We need the top rim of a sweeper's dust filter box: one piece that joins box, hood and shaken filter. Measure from its middle, x along the machine and y across.

- **Below:** sheet steel box walls, outside 320 × 380 mm.
- **Above:** a plastic hood on a foam ring, 322 × 382 mm outside and 12 mm wide. Eight steel bosses with 10 mm necks take its screws, at (±125, ±207) and (±173, ±70). The foam pushes up with 80 N a screw; hood and fan weigh about 5 kg.
- **Hanging inside the box:** the filter's frame, on four 15 mm rubber mounts with M4 studs at (±120, ±150). A foam ring, 296 × 356 mm outside and 12 mm wide, seals it from below. Each mount passes on 10 N of weight and ±21 N at 50 Hz.

Air must rise through the middle as freely as possible. Dusty, damp; 120 a year.

One flat plate can serve all three neighbours, so it is laser-cut from 4 mm S235 and welded onto the box walls.

It measures 370 × 450 mm. That carries it 25 and 35 mm beyond the walls, far enough for the eight boss holes of 10.2 mm, with 12 mm or more from hole centre to edge.

Inward it stops exactly where the lower foam ring stops, which leaves an air opening of 272 × 332 mm. The ring is backed over its full 12 mm, and along the sides no air is lost beyond that.

A plain rectangular opening would leave the mounts no metal at all. Its corners are therefore cut off at 45°, 52 mm along each side. Each mount's centre then lies 14 mm from the edge, against its radius of 7.5 mm.

The model, in FreeCAD:

```python
"""Filter flange."""

import FreeCAD as App
import Part
from FreeCAD import Vector

CLEAR = {3: 3.4, 4: 4.5, 5: 5.5, 6: 6.6, 8: 9, 10: 11}  # ISO 273 medium
GASKET_W = 12
FILTER_FLANGE = (185, 225)
FILTER_FRAME = (148, 178, 4)
FILTER_MOUNTS = [(x, y) for x in (-120, 120) for y in (-150, 150)]
MOUNT_GUSSET = 52
FILTER_SCREWS = [(u * x, v * y) for x, y in ((125, 207), (173, 70)) for u in (-1, 1) for v in (-1, 1)]
HOOD_BOSS = (16, 10)
THICK = 4


def pair(half, middle=0):
    return middle - half, middle + half


def rect(u0, u1, v0, v1):
    return [(u0, v0), (u1, v0), (u1, v1), (u0, v1)]


def both_halves(half, index=1):
    """An outline from its half, mirrored in the coordinate of that index."""
    return [*half, *(tuple(-v if k == index else v for k, v in enumerate(p)) for p in reversed(half) if p[index])]


def slab(points, thick, r):
    """Extrudes an outline up from z = 0, its corners rounded."""
    corners = [Vector(x, y, 0) for x, y in points]
    solid = Part.Face(Part.makePolygon(corners + corners[:1])).extrude(Vector(0, 0, thick))
    upright = [e for e in solid.Edges if abs(e.Vertexes[0].Z - e.Vertexes[-1].Z) > thick / 2]
    return solid.makeFillet(r, upright)


def holes(centres, d):
    return [Part.makeCylinder(d / 2, THICK + 2, Vector(x, y, -1)) for x, y in centres]


FLANGE = rect(*pair(FILTER_FLANGE[0]), *pair(FILTER_FLANGE[1]))


def filter_window(x, y):
    """Half an opening, up to y and out to x on both sides, its corners cut short round the rubber mounts."""
    slant = FILTER_FRAME[0] + FILTER_FRAME[1] - 2 * GASKET_W - MOUNT_GUSSET
    return both_halves([(x, slant - x), (slant - y, y)], 0)


window = both_halves(filter_window(FILTER_FRAME[0] - GASKET_W, FILTER_FRAME[1] - GASKET_W))
part = slab(FLANGE, THICK, 8).cut(slab(window, THICK, 8))
part = part.cut(holes(FILTER_SCREWS, HOOD_BOSS[1] + 0.2) + holes(FILTER_MOUNTS, CLEAR[4]))

result = part
Part.show(result)
```
